At the rear of a warehouse robot, an insulating block with the charging contacts needs a firm backing. The block is 176 mm wide and 30 mm high and is held by two M6 screws. Measured from the middle of the backing's lower edge, on the floor plate, the screws are 70 mm to each side and 23 mm up. The frame's walls are 5 mm thick, with their inner faces 115 mm to each side, and another plate closes the space 54 mm up. If the robot drives too far onto its dock, the wheels can push the block forward with 1.3 kN. The floor is dry, and 200 robots are built a year.

I treat the plate as a bar held only at the two walls, with the dock's push in the middle. The moment is 1,300 x 230 / 4 = 75 N m. A section 54 mm high and 8 mm thick then sees 75,000 / 576 = 130 MPa, which S235 stands. The welds to the floor plate and the plate above add a margin that I don't count.

The 8 mm also gives the M6 screws enough thread, so no nuts are needed on the inner side, which is hard to reach.

It is laser-cut and tapped. A 30 mm tab at each end enters a slot in the wall and sets the plate's position for welding. It is powder-coated with the frame.

The part in CadQuery (millimetres):

```python
"""Tail plate. x runs across the robot from its middle, y up from the ground: the lower edge lies at y = 29. The block stands against the face at z = 0."""

import cadquery as cq

CLEARANCE = 25  # from the ground to the floor plate's underside
WALL_T = 5
PLATE_T = 4
TAIL_T = 8
BAY = 115  # inner face of the walls
WALL_Y = BAY + WALL_T
FLOOR_TOP = CLEARANCE + PLATE_T
SILL_Z = 83
TAB = 30
TAB_SHORT = 0.5
TAIL_TABS = (60,)
BLOCK_SCREW_Y = 70
BLOCK_SCREW_Z = 52
SIDES = (1, -1)  # left, right

BLOCK_SCREWS = [(side * BLOCK_SCREW_Y, BLOCK_SCREW_Z) for side in SIDES]


def cross_plate(start, end, tabs, thickness):
    """A plate between the walls, with a tab into each; its x runs across the robot."""
    plate = (
        cq.Workplane("XY")
        .center(0, (start + end) / 2)
        .rect(2 * BAY, end - start)
        .extrude(thickness)
    )
    tab_bars = (
        cq.Workplane("XY")
        .pushPoints([(0, at) for at in tabs])
        .rect(2 * (WALL_Y - TAB_SHORT), TAB)
        .extrude(thickness)
    )
    return plate.union(tab_bars)


result = (
    cross_plate(FLOOR_TOP, SILL_Z, TAIL_TABS, TAIL_T)
    .faces(">Z")
    .workplane(origin=(0, 0, 0))
    .pushPoints(BLOCK_SCREWS)
    .hole(6)
)
```
